This part holds the left gearmotor of a two-wheeled robot between two decks, each 1.5 mm thick and 25 mm apart.

Datum: lower deck's top, below the axle, at the gearbox's inner face. Dimensions in mm.

- Gearbox: a 5.4 shaft end sticks inboard at height 12.5. A peg, 4 across and 2 long, is 11 forward at the same height. Two M3 through-holes are 20.5 forward, at heights 3.75 and 21.25.
- Both decks: 3.2 holes 0.75 inboard, 15.25 and 25.75 forward.
- Lower deck: M3 screws come up from below 8.4 inboard and 12.5 behind, and 14.7 inboard and 7.5 behind. Students must be able to tighten them with one tool, from below.
- Wheel: 26.8 outboard, pushing up with 16 N; stall torque 0.055 N m.
- A battery tray starts 6.2 inboard from 5.8 forward. The robot's centre line is 23.7 inboard.

Make 10 a year, plus 10 mirrored.

A flat gearbox face and a flat deck meet at a right angle, so one bent sheet does the job: 1.5 mm aluminium 5052-H32, laser-cut and bent once at 1.5 mm inside radius.

The wheel's push tries to roll the gearbox over with 16 x 27.6 = 440 N mm. Once their play is used up, tabs in both decks take that as a couple of about 17 N, 26.5 mm apart. They are 2.6 mm wide, with 0.8 mm lead-in chamfers. The shoulders stop 0.2 mm short of each deck, so that only the foot sets the height.

The foot turns inboard behind the battery tray. It is 15 mm wide and has 4.25 mm holes, +0.08/-0, for self-clinching M3 nuts, so that nobody has to hold a nut from above. The nuts' shanks measure up to 4.22 mm, 0.02 mm too much for a 4.2 mm hole. The foot ends 18.2 mm from the upright's inboard face, 5 mm past the inboard hole's centre: these nuts need at least 4.8 mm, and a foot 0.5 mm shorter would leave only 4.5 mm. Before the tabs touch, it carries the push alone: 16 x 35.2 = 563 N mm over 10.75 mm of net width, about 140 MPa, below yield.

A 7 mm hole clears the turning shaft, and a 4.5 mm hole takes the peg.

The part in FreeCAD (millimetres):

```python
"""Motor plate. The left one. The origin lies on the lower deck, under the axle and the upright's inboard face."""

import FreeCAD as App
import Part
from FreeCAD import Vector

DECK_T = 1.5
DECK_GAP = 25  # the standoffs' length
M3_HOLE = 3.2
AXLE_Y = -16
GEARBOX_X = 33.1  # the seam, from the robot's middle
CASE_H = 9.4  # each half
MOUNT_X = 20.5
MOUNT_Y = 8.75
PEG_X = 11  # locates the gearbox on its plate
MOTOR_PLATE_W = 16  # the keyed part
TAB_W = 2.6  # enters a 3.2 hole
TAB_PITCH = 10.5
TAB_LEAD = 0.8
SHOULDER_PLAY = 0.2  # to each deck, so that the foot alone seats
ARM_H = (4, 19.5)  # lower and upper edge, above the deck
PLATE_HOLES = (7, 4.5)  # for the gearmotor's second shaft end and its peg
PLATE_R = 1.5
PLATE_BEND = PLATE_R + DECK_T
FOOT_Y = (-17.5, -2.5)  # from the axle
FOOT_L = 18.2  # 5 past the inboard nut's centre, which needs 4.8
FOOT_SCREWS = [(9, -23.5), (15.3, -28.5)]  # in the deck; mirrored
CLINCH_HOLE = 4.25  # +0.08/-0, for a self-clinching nut M3, its shank up to 4.22
MOTOR_PLATE_X = GEARBOX_X - CASE_H - DECK_T  # its inboard face


def pair(x, y):
    """A point and its mirror image in y."""
    return [(x, y), (x, -y)]


def corner_edges(sheet):
    """The edges through the sheet's thickness, while it lies flat."""
    return [e for e in sheet.Edges if e.BoundBox.ZLength > DECK_T / 2]


def motor_plate_upright():
    """From the end of the bend upward; x counts forward from the axle, y from the lower deck's top."""
    (rear, front), (low, high) = FOOT_Y, ARM_H
    key, middle, top = MOUNT_X - MOTOR_PLATE_W / 2, DECK_GAP / 2, DECK_GAP - SHOULDER_PLAY
    tabs = []
    for x in (MOUNT_X - TAB_PITCH / 2, MOUNT_X + TAB_PITCH / 2):
        tab = Part.makeBox(TAB_W, DECK_GAP + 2 * DECK_T, DECK_T, Vector(x - TAB_W / 2, -DECK_T, 0))
        tabs.append(tab.makeChamfer(TAB_LEAD, corner_edges(tab)))
    body = Part.makeBox(MOTOR_PLATE_W, DECK_GAP - 2 * SHOULDER_PLAY, DECK_T, Vector(key, SHOULDER_PLAY, 0))
    body = body.makeFillet(0.5, corner_edges(body))
    points = [(rear, PLATE_BEND), (front, PLATE_BEND), (front, low), (key + 1, low), (key + 1, top), (key, top), (key - top + high, high),
              (rear + high - 2 * low, high), (rear, 2 * low)]
    outline = Part.makePolygon([Vector(x, y, 0) for x, y in points + points[:1]])
    arm = Part.Face(outline).extrude(Vector(0, 0, DECK_T))
    upright = body.multiFuse(tabs + [arm]).removeSplitter()
    for x, size in zip((0, PEG_X), PLATE_HOLES):
        upright = upright.cut(Part.makeCylinder(size / 2, DECK_T, Vector(x, middle, 0)))
    for x, y in pair(MOUNT_X, MOUNT_Y):
        upright = upright.cut(Part.makeCylinder(M3_HOLE / 2, DECK_T, Vector(x, middle + y, 0)))
    return upright


def motor_plate_foot():
    """From the end of the bend inboard; x counts from the upright's inboard face, y from the axle."""
    rear, front = FOOT_Y
    foot = Part.makeBox(FOOT_L - PLATE_R, front - rear, DECK_T, Vector(PLATE_R, rear, 0))
    foot = foot.makeFillet(2, [e for e in corner_edges(foot) if e.CenterOfMass.x > FOOT_L - 0.1])
    for x, y in FOOT_SCREWS:
        foot = foot.cut(Part.makeCylinder(CLINCH_HOLE / 2, DECK_T, Vector(MOTOR_PLATE_X - x, y - AXLE_Y, 0)))
    return foot


rear, front = FOOT_Y
foot = motor_plate_foot()

# x turns to y, y to z
standing = App.Placement(Vector(-DECK_T, 0, 0), App.Rotation(Vector(1, 1, 1), 120))
upright = motor_plate_upright().transformed(standing.toMatrix())

section = Part.makePolygon([
    Vector(PLATE_R, rear, 0),
    Vector(PLATE_R, rear, DECK_T),
    Vector(PLATE_R, front, DECK_T),
    Vector(PLATE_R, front, 0),
    Vector(PLATE_R, rear, 0),
])
bend = Part.Face(section).revolve(Vector(PLATE_R, 0, PLATE_BEND), Vector(0, 1, 0), 90)

result = bend.multiFuse([foot, upright]).removeSplitter()
Part.show(result)
```
